Needed: 48 a year of the shaft that carries a hull crawler's wheel and takes torque from its reducer. Measure from the bearing's motor-side face, positive toward the wheel.

- Bearing inner ring: bore 70 mm, width 13 mm. A cap clamps it through a shim pack 1 mm thick.
- That cap has a 32 mm pilot reaching to +2 mm. Cap and reducer boss share a 50 mm circle with eight M6 screws and, midway between screws, four 6 mm pin holes.
- Lip seal: runs on a thin sleeve of 80 mm bore, from +20 to +29 mm. The seal's cover ends at +32 mm.
- Wheel disc: inner face at +46 mm, 10 mm thick, 50 mm centre hole, eight M8 screws on an 84 mm circle. A 4 mm cap flange with the same hole lies outside it.
- Loads: 250 N·m rated, 400 peak; 2 kN radial with 280 N·m of tilt.
- Sea water outside, grease inside.

The bearing seat and the seal track must run true to each other, so both are turned in one chucking, in 6061-T6.

The seat is 70.01 mm for a light press and ends in a 78 mm shoulder. At the other end the shaft stops 0.95 mm beyond the ring, just short of the 1 mm shim, so the cap meets the ring first and nips it; its screws then close the 0.05 mm left and draw it onto the shaft as well.

Four pins take the torque: 400 / (4 x 0.025) = 4 kN each. Over 17 mm of a 6 mm pin that is 39 MPa on the aluminium. Their holes are reamed last, through boss and cap screwed in place, so all four share the load.

The wheel flange is 100 mm across and 12 mm thick. Behind it a 74 mm relief lets the M8 taps run out; the 80 mm seal track would stand in their way. The pilot is 14 mm long and centres both disc and cap. The shaft is bored to 38 mm, up to a 6.7 mm web that closes the drive.

CAD program (build123d, mm):

```python
"""Output shaft."""

from build123d import *

PITCH = {3: 0.5, 4: 0.7, 5: 0.8, 6: 1, 8: 1.25, 10: 1.5, 12: 1.75, 16: 2}  # ISO metric coarse
EDGE = 0.5  # lead-in on turned edges
PLAY = 0.04
SNUG = 0.01
NIP = 0.05
GRIP = 0.02
FLOAT = 0.3
DISC_AT = 268
DISC_T = 10
SPOKES = 8
HUB_PILOT, HUB_PCD, HUB_D, HUB_T = 50, 84, 100, 12
CAP_T = 4
SPIGOT_L = 7
FLEX_BORE = 32
FLEX_PCD = 50
FLEX_SCREWS = 8
FLEX_AT = 216
FLEX_PIN = 6
FLEX_PINS = 4
FLEX_PIN_DEEP = 18
BEARING_CAP_T = 5
CAP_PILOT_L = 3
SHAFT_BORE = 38
SHAFT_WEB = 9
SHIM = (70.1, 80, 1)  # a pack, made up in steps of 0.05 to stand 0.03 to 0.08 over the shaft's end once the bearing is pressed home
OUTPUT_BORE = 70
OUTPUT_W = 13
OUTPUT_AT, OUTPUT_SHOULDERS = FLEX_AT + BEARING_CAP_T + SHIM[2], (78, 92)
SEAL_COVER_AT = OUTPUT_AT + OUTPUT_W + SPIGOT_L
LIP_BORE = 80
LIP_W = 8
LIP_FLOOR = 1
TAP_RELIEF = 74
DOWN = (Align.CENTER, Align.CENTER, Align.MAX)
CUT = Mode.SUBTRACT
FLIP = Rot(180, 0, 0)


def section(points, edge=EDGE):
    """Half the section of a turned piece, from (diameter, z) points, with its square outside corners chamfered."""
    corners = [Vector(d / 2, z) for d, z in points]
    turns = [(b - a, b, c - b) for a, b, c in zip(corners[-1:] + corners, corners, corners[1:] + corners[:1])]
    sense = sum(p.cross(b).Z for p, b, _ in turns) < 0
    outline = []
    for p, b, q in turns:
        square = abs(p.dot(q)) < 1e-6 and (p.cross(q).Z > 0) == sense
        outline += [b - p.normalized() * edge, b + q.normalized() * edge] if edge and square and b.X > 0 and min(p.length, q.length) > 3 * edge else [b]
    return Plane.XZ * Face(Wire.make_polygon(outline))


def ring(pcd, count, z=0, start=0):
    """Places on a bolt circle."""
    return [Rot(0, 0, start + 360 * k / count) * Pos(pcd / 2, 0, z) for k in range(count)]


def drilled(places, d, depth):
    with Locations(*places):
        Cylinder(d / 2, depth, align=DOWN, mode=CUT)


def tapped(places, d, depth):
    """Blind threads, drilled three pitches deeper."""
    drilled(places, d, depth)
    drilled(places, round(d - PITCH[d], 1) if d != 8 else 6.8, depth + 3 * PITCH[d])


TRACK_END, SHAFT_END = SEAL_COVER_AT + LIP_FLOOR + LIP_W - OUTPUT_AT, NIP - SHIM[2]


def flex_pins(z):
    """Places of the pins that carry the torque from the flexspline into the output shaft. Flexspline, cap and shaft are reamed screwed together, and stay a set."""
    return ring(FLEX_PCD, FLEX_PINS, z, 180 / FLEX_SCREWS)


seat, shoulder, face = OUTPUT_BORE + SNUG, OUTPUT_SHOULDERS[0], DISC_AT - OUTPUT_AT
pilot, recess = face + DISC_T + CAP_T, CAP_PILOT_L + FLOAT - SHIM[2]  # the pilot centres both the disc and the cap
with BuildPart() as shaft:
    revolve(section([(0, recess), (FLEX_BORE, recess), (FLEX_BORE, SHAFT_END), (seat, SHAFT_END), (seat, OUTPUT_W), (shoulder, OUTPUT_W), (shoulder, OUTPUT_W + 4), (LIP_BORE, OUTPUT_W + 6),
                     (LIP_BORE, TRACK_END), (TAP_RELIEF, TRACK_END), (TAP_RELIEF, face - HUB_T), (HUB_D, face - HUB_T), (HUB_D, face), (HUB_PILOT - PLAY, face), (HUB_PILOT - PLAY, pilot),
                     (SHAFT_BORE, pilot), (SHAFT_BORE, SHAFT_WEB), (0, SHAFT_WEB)]), Axis.Z)
    drilled(ring(HUB_PCD, SPOKES, face, 180 / SPOKES), 8, HUB_T)
    tapped([FLIP * at for at in ring(FLEX_PCD, FLEX_SCREWS, -SHAFT_END)], 6, 21)
    drilled([at * FLIP for at in flex_pins(SHAFT_END)], FLEX_PIN - GRIP, FLEX_PIN_DEEP)

result = shaft.part
```
